Two links of a robot arm meet at round flanges, which a pair of clamp halves must draw together. Design the half; one part number should serve both sides.

- Datum: the plane where the flanges touch. Each flange is 92 mm across and 2.4 mm thick at its rim. Its back slopes 1:4, getting thicker down to a neck of 80 mm.
- The shoulders beside the necks stand 6.5 mm either side of the datum.
- A rubber band with a 113 mm seat goes over the closed clamp. Its edges reach down to 110 mm diameter from 3.8 mm off the datum outward.
- Face teeth in the flanges take the torque. The clamp holds the faces shut against 150 Nm of bending.
- It is opened for service with a hex key.
- 30,000 a year, ten per arm.

Bending of 150 Nm on faces of about 43.5 mm radius needs 2 × 150 / 0.0435 = 6.9 kN of closing force. A vee groove gets that from small screws. An M5 at 4 Nm pulls about 4 kN, and on the 1:4 slope with friction of 0.15 this gives roughly π × 4 / 0.42 = 30 kN.

The groove touches only the sloping backs. It clears the rim by 0.4 mm and the neck by 1 mm, and each half stops 0.6 mm short of the middle, so the halves never meet before the flanges do.

One end has a clearance hole with a pocket for the screw head, the other an M5 thread. Two identical halves therefore close each other. At 30,000 a year a drop forging in 6061-T6 pays, with groove, ends and holes machined.

The half is 12 mm wide, and 2.2 mm chamfers leave room for the band's edges.

CAD program (build123d, mm):

```python
"""Large clamp half."""

from math import acos, sin, tan
from types import SimpleNamespace as Sizes
from build123d import *

CLEAR = {2: 2.4, 3: 3.4, 4: 4.5, 5: 5.5, 6: 6.6}
LARGE = Sizes(
    name="Large", r=58, seam=-73, port=65, port_wall=9, band=13, rated=135, peak=150,
    gear_r=55, outer_ring=(-52, -32), brim=-28.7, spigot=2, shoulder=-24, web=8, bolt_r=51, bolt=(4, 35), holes=12, head_angle=2,
    ring_r=42.5, flex_r=31, teeth=(-64, -54), roller_r=43, roller=6, seal=4.5, track_r=45.7, gear_end=-77,
    front=(45, 58, 7), front_z=-73, rear=(30, 47, 9), rear_z=-36, bearings=("6809", "6906"), boss_r=28, preload_r=19.5,
    stator_r=42.5, rotor_r=25.5, stack=(-17, 10), turns=4, slots=18, poles=16, cup_wall=4, motor_leads=20, lead_pitch=2.1, lead_notch=11,
    bore_r=10, seat_r=14, collar_r=17, brake_r=12.5, flats=23, brake_z=14.5, shim_r=17.5, washer=1, star=2, star_r=36, hub_r=21, spoke=6, wave=3, clip=1.2, groove_r=11.95,
    code_r=12, code_hub=25, code_out=21, catch=(32, 270), plunger=5, nose=(8, 0.75), coil=(16, 18),
    bracket=4, bracket_r=48, bracket_screw=(4, 12), bracket_eye=4.5, bracket_rib=9, bracket_seat=12,
    posts=(45, 135, 225, 315), post_r=50.5, post_z=17, mid_post=8, top_posts=(15, 0, 0, 15), board_flat=42, plate_r=21, plate_hole=12, tab=13, tie_x=46, bundle=2, strands=3,
    sleeve_r=9.4, sleeve_wall=1.3, funnel=7, sleeve_hole=17.5, sleeve_slot=45, wear_wall=1.6,
    rim_z=35.5, lid_top=69.5, lid_tilt=5, crown=4, lid_wall=2.5, lid_screw=12, well_floor=5.5,
    plugs={"J1": (-33, -10, 0), "J2": (17, -35, 90), "J3": (-12, 33, 0), "J4": (33, -10, 90), "J5": (38, 14, 270), "J6": (0, -48, 180), "J7": (38, -21, 90), "J8": (-17, -35, 270)})
SMALL = Sizes(
    name="Small", r=38, seam=-49, port=50.7, port_wall=4, band=8, rated=14, peak=28,
    gear_r=35, outer_ring=(-36, -23), brim=-20.6, spigot=1.4, shoulder=-18, web=6, bolt_r=32, bolt=(3, 25), holes=8, head_angle=12,
    ring_r=25, flex_r=18, teeth=(-42, -36), roller_r=26.3, roller=3.5, seal=3.3, track_r=28.8, gear_end=-53,
    front=(20, 32, 7), front_z=-50, rear=(17, 26, 5), rear_z=-24.5, bearings=("6804", "6803"), boss_r=16, preload_r=10.2,
    stator_r=25, rotor_r=14, stack=(-11, 1), turns=4, slots=12, poles=10, cup_wall=3, motor_leads=25, lead_pitch=1.4, lead_notch=8,
    bore_r=5.25, seat_r=8, collar_r=9.5, brake_r=7, flats=12.5, brake_z=7.5, shim_r=10, washer=0.5, star=1.5, star_r=24, hub_r=13, spoke=4, wave=1.5, clip=1, groove_r=6.7,
    code_r=6.5, code_hub=14, code_out=11, catch=(21, 135), plunger=3.5, nose=(6, 0.5), coil=(12, 15),
    bracket=3, bracket_r=30, bracket_screw=(3, 10), bracket_eye=3.3, bracket_rib=7, bracket_seat=9,
    posts=(60, 180, 300), post_r=30.5, post_z=6, mid_post=15, top_posts=(8, 8, 8), board_flat=25, plate_r=13, plate_hole=8.5, tab=9, tie_x=30.5, bundle=1.5, strands=2,
    sleeve_r=4.85, sleeve_wall=1, funnel=3.5, sleeve_hole=9, sleeve_slot=70, wear_wall=1.1,
    rim_z=22.5, lid_top=56.5, lid_tilt=0, crown=4, lid_wall=2, lid_screw=6, well_floor=1.8,
    plugs={"J1": (-16, -15, 0), "J2": (-2.5, -19, 0), "J3": (4, 27, 0), "J4": (18.5, -6.5, 0), "J5": (21.5, 10, 270), "J6": (-7, 26, 180), "J7": (22, -15.5, 90)})
WALL = 3
WEAR_LIP = 1
LEAD_HOLE = -15
LOW_POST = 15
BOARD = 1.6
PLATE = 2
TAB = Sizes(width=7, waist=4, notch=3, head=3, corner=1)
CATCH_GAP = 0.7
BRAKE_SHIM = 0.5
BRACKET_SPREAD, BRACKET_GAP = 15, 0.5
CODE = Sizes(collar=3, wall=0.8, screw=4, gap=0.7, chip=2.5)
for j in (LARGE, SMALL):
    j.mouth = j.seam + j.band / 2 + WEAR_LIP
    j.star_z = j.brake_z + j.washer
    j.wave_z = j.star_z + j.star + j.washer
    j.clip_z = j.wave_z + j.wave + BRAKE_SHIM
    j.board_z = j.post_z + LOW_POST
    j.board_r = j.r - WALL - 0.6
    j.plate_z = j.board_z + BOARD + j.mid_post
    j.tie_z = j.plate_z + PLATE + j.tab - TAB.head - TAB.notch / 2
    j.lip_r = j.front[1] / 2 - 2.5
    j.stroke = CATCH_GAP + j.star + 0.3
    j.brim_r = j.bolt_r - j.bolt[0]
    j.code_ring = (j.code_hub + CODE.collar, j.board_z - CODE.gap)
    j.bracket_z = j.star_z + j.star + BRACKET_GAP
    j.bracket_angles = [j.catch[1] + side * BRACKET_SPREAD for side in (-1, 1)]
    j.bracket_depth = j.bracket_screw[1] - j.bracket + 3
    j.bolt_angles = [LEAD_HOLE + k * 360 / j.holes for k in range(1, j.holes)]
    j.bolt_depth = j.outer_ring[0] + j.bolt[1] - j.shoulder + 2.2
WIDE = Sizes(r=LARGE.r, tube_r=43, wall=3)
NARROW = Sizes(r=50, tube_r=37.5, wall=2.5)
for k in (WIDE, NARROW):  # V-flanges under the rubber bands
    k.rim, k.neck, k.pilot, k.window, k.clamp_r, k.screw_x = k.r - 12, k.r - 18, k.r - 23, k.r - 26, k.r - 1.5, k.r - 7
FLANGE_RIM = 2.4
FLANGE_SLOPE = 0.25
WIDE.end_wall, NARROW.end_wall = 8, 10
CLAMP_WIDTH, CLAMP_GAP, CLAMP_SEAT, CLAMP_POCKET, CLAMP_THREAD, CLAMP_EDGE = 12, 1.2, 6, 9, 10.5, 2.2


class Round(float):
    """As the third value of a profile's point it rounds that corner; a plain number chamfers it."""


def corners(points):
    """A closed profile as (start, middle of the arc or None, end) for each of its lines and arcs."""
    marks = []
    for before, point, after in zip([points[-1], *points], points, [*points[1:], points[0]]):
        at = Vector(point[:2])
        if len(point) == 2:
            marks.append((at, None))
            continue
        back, ahead = (Vector(before[:2]) - at).normalized(), (Vector(after[:2]) - at).normalized()
        half, size = acos(back.dot(ahead)) / 2, point[2]
        leg = size / tan(half) if isinstance(size, Round) else size
        middle = at + (back + ahead).normalized() * (size / sin(half) - size) if isinstance(size, Round) else None
        marks += [(at + back * leg, middle), (at + ahead * leg, None)]
    return [(a, middle, b) for (a, middle), (b, _) in zip(marks, [*marks[1:], marks[0]]) if (b - a).length > 1e-6]


def outline(points, plane=Plane.XY):
    return plane * Face(Wire([Edge.make_three_point_arc(a, m, b) if m else Edge.make_line(a, b) for a, m, b in corners(points)]))


def section(points):
    """Half the section of a round piece, from (radius, z) points."""
    return outline(points, Plane.XZ)


def clamp_profile(k):
    half, bore, root = CLAMP_WIDTH / 2, k.neck + 1, k.rim + 0.4
    groove = [(r, FLANGE_RIM + FLANGE_SLOPE * (k.rim - r)) for r in (bore, root)]
    return [(bore, -half), (k.clamp_r, -half, CLAMP_EDGE), (k.clamp_r, half, CLAMP_EDGE), (bore, half), *groove, *[(r, -z) for r, z in groove[::-1]]]


def clamp_screw(k):
    return Pos(k.screw_x, CLAMP_SEAT, 0) * Rot(-90, 0, 0)


k = WIDE

with BuildPart() as half:
    revolve(section(clamp_profile(k)))
    split(bisect_by=Plane.ZX.offset(CLAMP_GAP / 2))
    with BuildSketch(Plane(clamp_screw(k) * Pos(5, 0))):
        SlotCenterToCenter(10, CLAMP_POCKET)
    extrude(amount=k.r, mode=Mode.SUBTRACT)
    with Locations(clamp_screw(k)):
        Hole(CLEAR[5] / 2, CLAMP_SEAT)
    with Locations(Pos(-k.screw_x, CLAMP_GAP / 2, 0) * Rot(90, 0, 0)):
        Hole(2.5, CLAMP_THREAD + 1.5)

result = half.part
```
